A toy robot shows its picture card through a belly window. This part frames that view and gives the card its front sliding face. Coordinates: x across, y up from table, z forward from head's seam, mm.

The head's shell is 2 thick and, round the window and crown, turned about the y axis: its outer radius is 34.9 at y 78, 35.2 at y 92, 33.1 at y 117 and 23.7 at y 140, and it closes at y 151.7. Its opening is 31.44 x 37.64 at z 35.2, corners 11.62, centred on y 94.1, widening inward at 1 degree a side. Bosses at (±22, 96.7), face z 13, take 2.2 screws from behind.

The card is 32 wide and 0.8 thick. It slides down from the crown to y 76.5, leaning back 18 degrees; the middle of its 1.5 channel crosses z 0 at y 119. A 38 wide guide closes it from behind.

That guide and a circuit board hang on this part by four 2.2 screws at (±22, 82) and (±22, 111.4), meeting it at z -4.5.

Children push cards in hard and poke at the window. 24,000 a year.

Frame and sliding face in one piece keep the card in line with the window, so I join a tunnel to a leaning plate in a single ABS injection moulding.

The tunnel fills the head's opening with a 2.5 mm wall and stands 0.9 mm proud of the shell, its rim rounded for fingers. It leaves a view of about 26 x 32 mm, narrower than the 32 mm card, so the card's edges stay hidden.

The plate is about 2 mm thick, and its back lies 0.75 mm in front of the channel's middle. Above y 140 it turns upright and forms one side of a funnel for the entering card. It is 38 mm wide like the guide, with wider shoulders at mid-height for the fixings.

Two wells reach forward to the head's bosses. Four hollow posts reach back to z -4.5, locate the guide and take the shared screws. The posts are cored behind their pilots, so they do not sink the plate.

The model, in FreeCAD:

```python
"""Window frame."""

import math
import FreeCAD as App
import Part
from FreeCAD import Vector

PLATE = 2.0
DRAFT = 1.0
RIB_DRAFT = 0.7
SMALL, LARGE = 2.2, 2.6  # tapping screws
PILOT = {SMALL: 1.8, LARGE: 2.1}
CLEAR = {SMALL: 2.5, LARGE: 2.9}
BOSS = {SMALL: 4.6, LARGE: 5.4}
WELL = {SMALL: 4.8, LARGE: 5.5}
WELL_WALL = 1.3
HEIGHT = 166.3
EGG = [(33.8, 60), (34.3, 67), (34.9, 78), (35.2, 92), (34.8, 106), (33.1, 117),
       (30.6, 125.5), (28, 132.7), (23.7, 140), (18.9, 145), (12.5, 149), (6.5, 151), (0, 151.7)]
WINDOW_W, WINDOW_H, WINDOW_R, WINDOW_Y, WINDOW_WALL, WINDOW_PROUD = 31.2, 37.4, 11.5, 94.1, 2.5, 0.9
FRAME_SCREWS, FRAME_SCREW_Z = [(-22, 96.7), (22, 96.7)], 13
CARD_SLOT = 1.5
CARD_LEAN = 18
CARD_CROSS = 119
GUIDE_W = 38
GUIDE_FOOT = 74
PLATE_TOP = 148
GUIDE_ARCH = 7.2
POST_PILOT = 7
FUNNEL_KNEE = 140
MAIN_Y = 96.7
MAIN_Z = -6.5
MAIN_HOLES = (44, 29.4)
MAIN_SCREWS = [(i * MAIN_HOLES[0] / 2, MAIN_Y + k * MAIN_HOLES[1] / 2) for i in (-1, 1) for k in (-1, 1)]


def slope(length, angle=DRAFT):
    return abs(length) * math.tan(math.radians(angle))


def taper(d0, z0, d1, z1):
    """A cone or cylinder about z, d0 across at z0 and d1 at z1."""
    base, direction = Vector(0, 0, z0), Vector(0, 0, math.copysign(1, z1 - z0))
    if d0 == d1:
        return Part.makeCylinder(d0 / 2, abs(z1 - z0), base, direction)
    return Part.makeCone(d0 / 2, d1 / 2, abs(z1 - z0), base, direction)


def rod(d, z0, z1):
    return taper(d, z0, d, z1)


def boss(d, root, tip):
    """A drafted boss or core pin, d across at its tip."""
    return taper(d + 2 * slope(tip - root, RIB_DRAFT), root, d, tip)


def pilot(screw, mouth, floor):
    """A tapping screw's drafted pilot hole with its lead-in."""
    d, start = PILOT[screw], mouth + math.copysign(0.35, floor - mouth)
    return taper(d, start, d - 2 * slope(floor - start, RIB_DRAFT), floor).fuse(taper(d + 0.6, mouth, d, start))


def well(screw, root, tip):
    """The outside of a screw well."""
    return boss(WELL[screw] + 2 * WELL_WALL, root, tip)


def well_bore(screw, mouth, tip, floor=PLATE):
    """The inside of a screw well, with the clearance hole through its floor."""
    step = tip - math.copysign(floor, tip - mouth)
    return boss(WELL[screw], mouth, step).fuse(rod(CLEAR[screw], step, tip))


def spline(points, start, end):
    """A smooth edge through points, with its directions at the start and end."""
    curve = Part.BSplineCurve()
    curve.interpolate(Points=points, InitialTangent=start, FinalTangent=end)
    return curve.toShape()


def turned(outline, inset):
    """A body of revolution about the y axis, inset from its outline."""
    outline = [Vector(x, y, 0) for x, y in outline]
    curve = spline(outline, outline[1] - outline[0], Vector(-1, 0, 0))
    points = []
    for k in range(20):
        u = curve.getParameterByLength(curve.Length * k / 20)
        along = curve.tangentAt(u)
        points.append(curve.valueAt(u) + Vector(-along.y, along.x, 0) * inset)
    points.append(Vector(0, outline[-1].y - inset, 0))
    side = spline(points, curve.tangentAt(curve.FirstParameter), Vector(-1, 0, 0))
    rest = Part.makePolygon([points[-1], Vector(0, points[0].y, 0), points[0]])
    face = Part.Face(Part.Wire([side] + rest.Edges))
    return face.revolve(Vector(0, 0, 0), Vector(0, 1, 0), 360)


def egg(inset):
    return turned(EGG, inset)


def rounded_rectangle(width, height, radius, y, z=0):
    """A wire with rounded corners, centred on (0, y)."""
    dx, dy = width / 2 - radius, height / 2 - radius
    centres = [(dx, dy), (-dx, dy), (-dx, -dy), (dx, -dy)]
    arcs = [Part.makeCircle(radius, Vector(cx, y + cy, z), Vector(0, 0, 1), 90 * i, 90 * (i + 1))
            for i, (cx, cy) in enumerate(centres)]
    edges = []
    for arc, following in zip(arcs, arcs[1:] + arcs[:1]):
        edges += [arc, Part.makeLine(arc.Vertexes[1].Point, following.Vertexes[0].Point)]
    return Part.Wire(edges)


def tunnel(more):
    """The window's tunnel, drafted toward the face."""
    depth = 40
    sections = []
    for z in (0, depth):
        grow = 2 * slope(EGG[3][0]) + 2 * more - 2 * slope(z)
        sections.append(rounded_rectangle(WINDOW_W + grow, WINDOW_H + grow, WINDOW_R + grow / 2, WINDOW_Y, z))
    return Part.makeLoft(sections, True, True)


def across(profile, half=50):
    """A prism across the head, from its (y, z) profile."""
    points = [Vector(-half, y, z) for y, z in profile]
    return Part.Face(Part.makePolygon(points + points[:1])).extrude(Vector(2 * half, 0, 0))


def card_z(y, offset):
    """Where a plane that lies so far in front of the card's middle passes the height y."""
    lean = math.radians(CARD_LEAN)
    return (CARD_CROSS - y) * math.tan(lean) + offset / math.cos(lean)


def plate_back():
    """The profile of the face that the card slides on; its top stands upright, as one side of the funnel"""
    return [(y, card_z(min(y, FUNNEL_KNEE), CARD_SLOT / 2)) for y in (GUIDE_FOOT - 1, FUNNEL_KNEE, HEIGHT)]


def guide_outline(foot, top):
    """The outline of the card's plate or guide, arched under the crown, as two overlapping faces"""
    half, eaves = GUIDE_W / 2, top - GUIDE_ARCH
    left, right = Vector(-half, eaves, 0), Vector(half, eaves, 0)
    sides = Part.makePolygon([left, Vector(-half, foot, 0), Vector(half, foot, 0), right])
    arch = Part.Arc(right, Vector(0, top, 0), left).toShape()
    return [Part.Face(Part.Wire(sides.Edges + [arch])),
            Part.Face(rounded_rectangle(MAIN_HOLES[0] + 10, MAIN_HOLES[1] + 9, 4, MAIN_Y))]


back, post = plate_back(), MAIN_Z + PLATE
behind = across([*back, (HEIGHT, -40), (back[0][0], -40)])

frame = tunnel(0).common(egg(-WINDOW_PROUD)).cut(tunnel(-WINDOW_WALL))
frame = frame.makeFillet(0.85, [e for e in frame.Edges if e.BoundBox.ZMin > 25])

# The leaning plate that the card slides on, with wells for its own screws
arched, wide = [face.translated(Vector(0, 0, -20)).extrude(Vector(0, 0, 40))
                for face in guide_outline(GUIDE_FOOT - 1, PLATE_TOP)]
plate = arched.fuse(wide).removeSplitter()
plate = plate.common(behind.translated(Vector(0, 0, PLATE)))
plate = plate.cut(tunnel(-WINDOW_WALL / 2))
frame = frame.fuse(plate).removeSplitter()
for x, y in FRAME_SCREWS:
    place = Vector(x, y, 0)
    frame = frame.fuse(well(SMALL, 0, FRAME_SCREW_Z).translated(place))
    frame = frame.cut(well_bore(SMALL, 0, FRAME_SCREW_Z).translated(place))
frame = frame.cut(behind)

# Hollow posts that locate the guide and take the main board's screws
for x, y in MAIN_SCREWS:
    root = card_z(y, CARD_SLOT / 2) + PLATE / 2
    place = Vector(x, y, 0)
    frame = frame.fuse(boss(BOSS[SMALL], root, post).translated(place))
    frame = frame.cut(pilot(SMALL, post, post + POST_PILOT).translated(place))
    frame = frame.cut(boss(PILOT[SMALL] + 0.5, root + PLATE, post + POST_PILOT).translated(place))

result = frame.removeSplitter()
Part.show(result)
```
